- Output gear of an overload coupling between a small servo and a robot's gripper jaw.
- Datum: servo axis, at the foot of the coupling's PA6 hub; z up.
- The hub's journal is 7 mm at z 0, widening 0.6 degrees a side up to its flange at z 9.4. A ring under the flange, 10.4 inside, reaches down to z 8.4.
- The hub's dog, radius 9.6 to 11.4, hangs down to z 0 and swings 66 degrees either way from rest.
- Torsion spring: 0.8 wire, coil 10.7 inside, resting at z 2.6. Its legs, 4 mm apart, lie at z 3.0 and 7.5.
- The servo's top is at z -0.3, up to radius 8.6. Beyond that, the top of its case is at z -4.3.
- Jaw gear: 24 teeth, module 1, 20 degrees, 24 mm away, z -2.4 to 0.6, ±0.4 play. It swings 63 degrees; at mid-swing it lies opposite the dog.
- Up to 49 N mm, no lubrication. 2,000 a year.

At 49 N mm the teeth carry only 49 / 12 = 4.1 N, so plastic will do. Acetal runs dry on the PA6 journal, and one moulding gives teeth, bearing and dog together.

The jaw's teeth lie partly below the servo's top. The gear's web must pass above it, so the teeth hang 3 mm down as a skirt outside radius 8.9. They span z -3 to 1.6, which covers the jaw's teeth at both ends of their play.

Eight teeth cover 120 degrees, enough for the 63 degree swing. On the other side the 1.6 mm web is cut back to radius 9.3 over 66 degrees each way, and the hub's dog sweeps through there.

A sleeve up to z 9.2 forms the bearing, with 0.2 mm of play on the diameter and the same taper as the journal. Round its foot, a step at z 2.6 seats the coil. The gear's own dog, at radius 7.4 to 9, stands between the spring's legs. At full wind-up one leg presses on it with about 49 / 8.2 = 6 N.

The part in FreeCAD (millimetres):

```python
"""Saver gear."""

import math
import FreeCAD as App
import Part
from FreeCAD import Vector

THIN_WALL = 1.6
DRAFT = 1
RIB_DRAFT = 0.6
MODULE = 1
PRESSURE_ANGLE = 20
BACKLASH = 0.15
CAP_D = 16
DRIVE_TEETH = 24
SAVER_TEETH = 8
SAVER_RANGE = 66
SAVER_WIRE = 0.8
SAVER_COIL_R = 5.75
SAVER_TURNS = 5
SAVER_PITCH = 0.9
SAVER_BEND_R = 1.6
SAVER_SKIRT = 3
SKIRT_R = 8.9
SAVER_SEAT = 2.6
SAVER_SEAT_R = 6.6
JOURNAL_D = 7
JOURNAL_L = 9.4
SLEEVE_D = 9.6
DOG_W = 4
GEAR_DOG = (7.4, 9)
LEG_Y = (DOG_W + SAVER_WIRE) / 2
LEG_LEAD = math.degrees(math.asin((LEG_Y - SAVER_BEND_R) / (SAVER_COIL_R + SAVER_BEND_R)))  # where each leg leaves the coil
SAVER_RISE = SAVER_PITCH * (SAVER_TURNS + LEG_LEAD / 180)


def slope(angle):
    return math.tan(math.radians(angle))


def polar(length, angle):
    return Vector(length * math.cos(math.radians(angle)), length * math.sin(math.radians(angle)), 0)


def rib(x0, x1, y0, y1, root, tip, draft=RIB_DRAFT):
    """A rectangular rib standing at height root, tapering toward height tip."""
    wires = []
    for z, inset in ((root, 0), (tip, (tip - root) * slope(draft))):
        a, b, c, d = x0 + inset, x1 - inset, y0 + inset, y1 - inset
        wires.append(Part.makePolygon([Vector(a, c, z), Vector(b, c, z), Vector(b, d, z), Vector(a, d, z), Vector(a, c, z)]))
    return Part.makeLoft(wires, True, True)


def boss(root, tip, d, draft=DRAFT):
    """A drafted post, or the core of a hole, d across at the tip."""
    ends = (d / 2 + abs(tip - root) * slope(draft), d / 2)
    r0, r1 = ends if tip > root else ends[::-1]
    return Part.makeCone(r0, r1, abs(tip - root), Vector(0, 0, min(root, tip)))


def tooth_flank(teeth, centre, side):
    """Points on one involute flank, from the root to the tip."""
    pitch_r = MODULE * teeth / 2
    base_r = pitch_r * math.cos(math.radians(PRESSURE_ANGLE))
    involute = lambda r: math.degrees(math.sqrt(r * r - base_r * base_r) / base_r - math.acos(base_r / r))
    half = 90 / teeth - math.degrees(BACKLASH / 4 / pitch_r) + involute(pitch_r)
    radii = [base_r + (pitch_r + MODULE - base_r) * k / 4 for k in range(5)]
    return [polar(pitch_r - 1.25 * MODULE, centre + side * half)] + [polar(r, centre + side * (half - involute(r))) for r in radii]


def tooth_angles(teeth, count, middle):
    return [middle + (k - (count - 1) / 2) * 360 / teeth for k in range(count)]


def line(start, end):
    return Part.LineSegment(start, end).toShape()


def spline(points):
    curve = Part.BSplineCurve()
    curve.interpolate(points)
    return curve.toShape()


def arc(start, end):
    """The short arc about the origin."""
    middle = (start + end).normalize() * start.Length
    return Part.Arc(start, middle, end).toShape()


def toothed(teeth, angles):
    """A sector of a wheel with so many teeth."""
    flanks = [(tooth_flank(teeth, angle, -1), tooth_flank(teeth, angle, 1)) for angle in angles]
    edges = []
    for k, (rising, falling) in enumerate(flanks):
        if k:
            edges.append(arc(flanks[k - 1][1][0], rising[0]))
        edges += [line(rising[0], rising[1]), spline(rising[1:])]
        edges.append(arc(rising[-1], falling[-1]))
        edges += [spline(falling[:0:-1]), line(falling[1], falling[0])]
    edges += [line(flanks[-1][1][0], Vector(0, 0, 0)), line(Vector(0, 0, 0), flanks[0][0][0])]
    return Part.Face(Part.Wire(edges))


def dog(span, root, tip):
    """It is DOG_W wide at the spring's middle."""
    half = DOG_W / 2 + abs(SAVER_SEAT + SAVER_RISE / 2 - root) * slope(RIB_DRAFT) - 0.02
    return rib(*span, -half, half, root, tip)


def make_saver_gear():
    """It runs on the hub."""
    teeth = toothed(DRIVE_TEETH, tooth_angles(DRIVE_TEETH, SAVER_TEETH, 180))
    root_r, top = MODULE * (DRIVE_TEETH / 2 - 1.25), JOURNAL_L - 0.2

    plate = Part.makeCylinder(root_r - 0.05, THIN_WALL)
    for way in (1, -1):
        side = polar(DOG_W / 2 - 0.07, way * (SAVER_RANGE + 90))
        corners = [Vector(0, 0, 0), Vector(CAP_D, 0, 0), side + polar(CAP_D, way * SAVER_RANGE), side, Vector(0, 0, 0)]
        plate = plate.cut(Part.Face(Part.makePolygon(corners)).extrude(Vector(0, 0, THIN_WALL)))
    plate = plate.fuse(Part.makeCylinder(math.hypot(GEAR_DOG[1], DOG_W / 2) + 0.1, THIN_WALL)).removeSplitter()
    plate = plate.fuse(teeth.extrude(Vector(0, 0, THIN_WALL))).removeSplitter()

    # the teeth reach down beside the servo's tower
    skirt = teeth.extrude(Vector(0, 0, -SAVER_SKIRT))
    skirt = skirt.cut(Part.makeCylinder(SKIRT_R, SAVER_SKIRT, Vector(0, 0, -SAVER_SKIRT)))

    gear = plate.fuse(skirt).removeSplitter()
    gear = gear.fuse(boss(THIN_WALL, SAVER_SEAT, 2 * SAVER_SEAT_R - 0.6))
    gear = gear.fuse(boss(SAVER_SEAT, top, SLEEVE_D - 0.1, RIB_DRAFT))
    gear = gear.fuse(dog(GEAR_DOG, THIN_WALL, top)).removeSplitter()
    gear = gear.cut(boss(top, 0, JOURNAL_D + 0.2, RIB_DRAFT))
    gear = gear.cut(boss(top, top - 0.4, JOURNAL_D + 0.3, 45))
    return gear.removeSplitter()


result = make_saver_gear()
Part.show(result)
```
